We want a swivelling fork for the front roller of a floor robot. It should follow every turn, ride over door sills and not wind up hair.

Datum: the swivel axis, z from the floor. The ABS chassis has a round well, radius 16.6, open at the underside (z = 11) and roofed at z = 21. A headed steel pin, 3 mm across with a knurled end, turns in the chassis above the well and reaches down to z = 15.4; the fork hangs on it. The roller is barrel-shaped, 16 mm across and 10 wide, with its axle at z = 8. It runs freely on a 2 x 16 mm knurled steel pin. How far it trails is yours to choose, as long as it swivels within the well.

The load is 8 N at most, rolling at 0.27 m/s over grit and damp floors. We build 100,000 robots a year.

Acetal slides easily on the ABS roof and grips knurled pins, so the fork needs no bearing. It is injection moulded, with two slides for the axle's holes.

The roller trails by 8 mm, which brings its rim to 16 mm from the swivel axis, just inside the well's radius. A small collar, 5.2 mm across, bears on the roof. Under 8 N it sees about 0.7 MPa on average. But the load acts 8 mm off the axis, outside the collar, so the collar presses mostly on the roller's side, and the stem takes the tilting moment: at most 8 x 8 = 64 N mm, or 24 MPa of bending in the 3 mm steel. Even if only a tenth of the collar's 11 mm² touched, it would see about 7 MPa, far below the yield of acetal or ABS. Its small radius keeps swivel friction low. The stem presses into a 2.98 mm bore over about 5 mm.

A disc with a skirt of 16 mm radius fills the well with 0.6 mm to spare and keeps most hair from the stem. The skirt ends at z = 14.5, inside the well, where a sill can't catch it.

Two cheeks, 2.4 mm thick, hold the axle pin and leave the roller 0.4 mm on each side. Their leading edges ramp from z = 12 down to 2, at about 31 degrees, so a sill lifts the fork onto the roller.

CAD program (CadQuery, mm):

```python
"""Caster fork."""

from math import radians, tan
import cadquery as cq

WALL = 2.0
DRAFT, DEEP_DRAFT = 1.0, 0.6
PIN = 2.0
PIN_PRESS = 1.98
UNDER_Z = 11.0
TRAIL = 8.0
ROLLER_D = 16.0
FORK_R = 16.0
SKIRT_Z = 14.5
WELL_Z = 21.0
CHEEK_Y = (5.4, 7.8)
CHEEK_Z = 2.0
STEM = (3.0, 20.0)


def slope(height, draft=DRAFT):
    return height * tan(radians(draft))


def make_caster_fork():
    """It swivels with its steel stem, and bears on a small collar. The skirt stays inside the well, and the cheeks ramp a sill down to the roller."""
    top, axle_z, end = WELL_Z - 0.6, ROLLER_D / 2, FORK_R - 2.4

    # Cheeks, narrowing downwards
    y0, y1 = CHEEK_Y[0] - 0.1, CHEEK_Y[1] + 0.1
    root_z, tip_z = top - 1, CHEEK_Z - 0.5
    inset = slope(root_z - tip_z, DEEP_DRAFT)
    side_profile = (
        cq.Workplane("XZ")
        .polyline([(-end, top), (0.2 - end, UNDER_Z + 1), (TRAIL - 5, CHEEK_Z), (TRAIL + 2, CHEEK_Z), (end - 0.25, 6), (end, top)])
        .close()
        .extrude(10, both=True)
        .edges("|Y")
        .fillet(2)
    )
    cheeks = (
        cq.Workplane("YZ")
        .polyline([(y0, root_z), (y0 + inset, tip_z), (y1 - inset, tip_z), (y1, root_z)])
        .close()
        .extrude(FORK_R, both=True)
        .mirror("XZ", union=True)
        .intersect(side_profile)
    )

    # Skirt, collar and stem boss, with the stem's bore and its lead-in
    bore_r, lead = (STEM[0] - PIN + PIN_PRESS) / 2, 0.3
    collar_r, boss_r = (STEM[0] + 2.2) / 2, (STEM[0] + 2.8) / 2
    boss_z = SKIRT_Z + 0.5
    fork = (
        cq.Workplane("XZ")
        .polyline([
            (bore_r, boss_z),
            (bore_r, WELL_Z - lead),
            (bore_r + lead, WELL_Z),
            (collar_r, WELL_Z),
            (collar_r + slope(WELL_Z - top), top),
            (FORK_R, top),
            (FORK_R - 0.1, SKIRT_Z),
            (FORK_R - 1.5, SKIRT_Z),
            (FORK_R - 1.6, top - WALL),
            (boss_r + slope(top - WALL - boss_z), top - WALL),
            (boss_r, boss_z),
        ])
        .close()
        .revolve(360, (0, 0, 0), (0, 1, 0))
    )

    axle = cq.Workplane("XZ").center(TRAIL, axle_z).circle(PIN_PRESS / 2).extrude(10, both=True)
    return fork.union(cheeks).cut(axle)


result = make_caster_fork()
```
